When a child's prosthetic hand is fully open, something has to stop it. I want that to happen on the main gear shaft, which turns 157° over the full stroke.

The shaft is 6 mm across with two flats 4.5 mm apart. They start at a shoulder, and 3.8 mm further along comes the flange of a bush. The stop face is the flat aluminium top of the gear case, 5.7 mm below the shaft's axis and reaching 7.8 mm to the right of it. At full opening the flats must lie 35° below the horizontal, pointing down to the right. The shaft arrives there clockwise. Within 13 mm of the axis nothing else is in the way.

Allow for 3 N m: the motor leaning on the stop while somebody pulls at the fingers. Keep the pressure on the aluminium below 100 MPa. It should be impossible to fit it the wrong way up. 300 a year.

The aluminium sets the size, so the arm needs a flat foot that lands square. With its corners rounded, the foot bears from 4.6 to 7.1 mm beside the axis. Over 3.5 mm of thickness that is 8.6 mm². The load is 3 / 0.0059 = 510 N, hence 60 MPa. A foot closer to the shaft would meet more force, and one much further out would hang over the case's edge.

The thickness nearly fills the space between shoulder and flange, and leaves 0.3 mm free. The hub has a radius of 4.6 mm and passes 1.1 mm above the case.

The bore has two flats, 0.1 mm wider than the shaft's, so the arm slides on by hand. Both flanks carry the same foot, so it works either way up. The two flats would also let it on half a turn round, though. The hand would then shut less than half way, and nothing would stop it opening. So the arm must go on with the fingers shut: it then points up to the left, and half a turn round it would run into the case and not slide on.

The flats see high edge pressure, which calls for steel: 42CrMo4 as sold, profiled from flat stock, faced and broached.

The model, in FreeCAD:

```python
"""Stop arm. It points along +x, and has a foot on each flank, so it goes on either way up."""

import math
import FreeCAD as App
import Part
from FreeCAD import Vector


def polar(radius, angle, about=(0, 0)):
    return (about[0] + radius * math.cos(math.radians(angle)), about[1] + radius * math.sin(math.radians(angle)))


FLOAT = 0.1  # a small gap
SECTOR_GEAR, MAIN_PINION = (0.8, 48, -0.4), (0.8, 10, 0.4)
MAIN_WHEEL, DRIVE_PINION = (0.5, 54, -0.3), (0.5, 12, 0.3)


def pitch_radius(gear):
    return gear[0] * gear[1] / 2


def in_mesh(gear, mate, mate_turn, toward_gear):
    """The turn of a gear whose teeth lie in the gaps of its mate."""
    return (toward_gear + 180 + 180 / gear[1] - (mate_turn - toward_gear) * mate[1] / gear[1]) % (360 / gear[1])


CASE_TOP = 49
DRIVE_AXIS = (0, 38.3)
MAIN_ANGLE, FINGER_ANGLE = 83.5, 128
MAIN_AXIS = polar(pitch_radius(MAIN_WHEEL) + pitch_radius(DRIVE_PINION), MAIN_ANGLE, DRIVE_AXIS)
OPENED = 27
LOBE = "lobe"
MAIN_SHANK_D = 6
SECTOR_FIRST = -86.25  # the angle of the rearmost tooth
SECTOR_RATIO = SECTOR_GEAR[1] / MAIN_PINION[1]
MAIN_TURN = in_mesh(MAIN_PINION, SECTOR_GEAR, SECTOR_FIRST, FINGER_ANGLE - 180) + 2 * 360 / MAIN_PINION[1]  # the arm is in line with a tooth
ARM_T = 3.5
ARM_FLATS = 4.5
ARM_HUB_R = 4.6
ARM_LANDED, ARM_DROP, ARM_FOOT = MAIN_TURN - OPENED * SECTOR_RATIO, MAIN_AXIS[1] - CASE_TOP, (4.4, 7.3)  # its foot, from and to, along the case's top
ARM_HEEL, ARM_TOE = [polar(ARM_DROP, -90 - ARM_LANDED, polar(along, -ARM_LANDED)) for along in ARM_FOOT]
STOP_ARM = [(0, 0, ARM_HUB_R, LOBE), (*ARM_HEEL, 2), (*ARM_TOE, 0.4), (ARM_TOE[0], -ARM_TOE[1], 0.4), (ARM_HEEL[0], -ARM_HEEL[1], 2)]


def contour(corners):
    """A face inside corners that run anticlockwise: (x, y, radius) is a rounded corner, (x, y, radius, LOBE) a circle that the outline wraps."""
    spots = [(c[0], c[1]) for c in corners]
    wraps = [c[2] if c[-1] == LOBE else 0 for c in corners]
    sides = []
    for k, (a, ra) in enumerate(zip(spots, wraps)):
        b, rb = spots[(k + 1) % len(spots)], wraps[(k + 1) % len(spots)]
        dx, dy = b[0] - a[0], b[1] - a[1]
        way = math.degrees(math.atan2(dy, dx) + math.asin((ra - rb) / math.hypot(dx, dy)))
        sides.append((polar(ra, way - 90, a), polar(rb, way - 90, b), way))
    bends = []
    for corner, (_, end, before), (start, _, after) in zip(corners, sides[-1:] + sides, sides):
        radius, turn = corner[2], (after - before) % 360
        back = 0 if corner[-1] == LOBE else radius * math.tan(math.radians(turn / 2))
        first, last = polar(-back, before, end), polar(back, after, start)
        centre = polar(radius, before + 90, first)
        middle = polar(radius, before + turn / 2 - 90, centre)
        bends.append((Vector(*first, 0), Vector(*middle, 0), Vector(*last, 0)))
    edges = []
    for (first, middle, last), (following, _, _) in zip(bends, bends[1:] + bends):
        edges.append(Part.Arc(first, middle, last).toShape())
        edges.append(Part.LineSegment(last, following).toShape())
    return Part.Face(Part.Wire(edges))


def arm_bore():
    r = (MAIN_SHANK_D + FLOAT) / 2
    y = (ARM_FLATS + FLOAT) / 2
    x = math.sqrt(r**2 - y**2)
    return Part.Face(Part.Wire([
        Part.Arc(Vector(x, -y, 0), Vector(r, 0, 0), Vector(x, y, 0)).toShape(),
        Part.LineSegment(Vector(x, y, 0), Vector(-x, y, 0)).toShape(),
        Part.Arc(Vector(-x, y, 0), Vector(-r, 0, 0), Vector(-x, -y, 0)).toShape(),
        Part.LineSegment(Vector(-x, -y, 0), Vector(x, -y, 0)).toShape(),
    ]))


bore = arm_bore().extrude(Vector(0, 0, ARM_T))
arm = contour(STOP_ARM).extrude(Vector(0, 0, ARM_T)).cut(bore)

result = arm
Part.show(result)
```
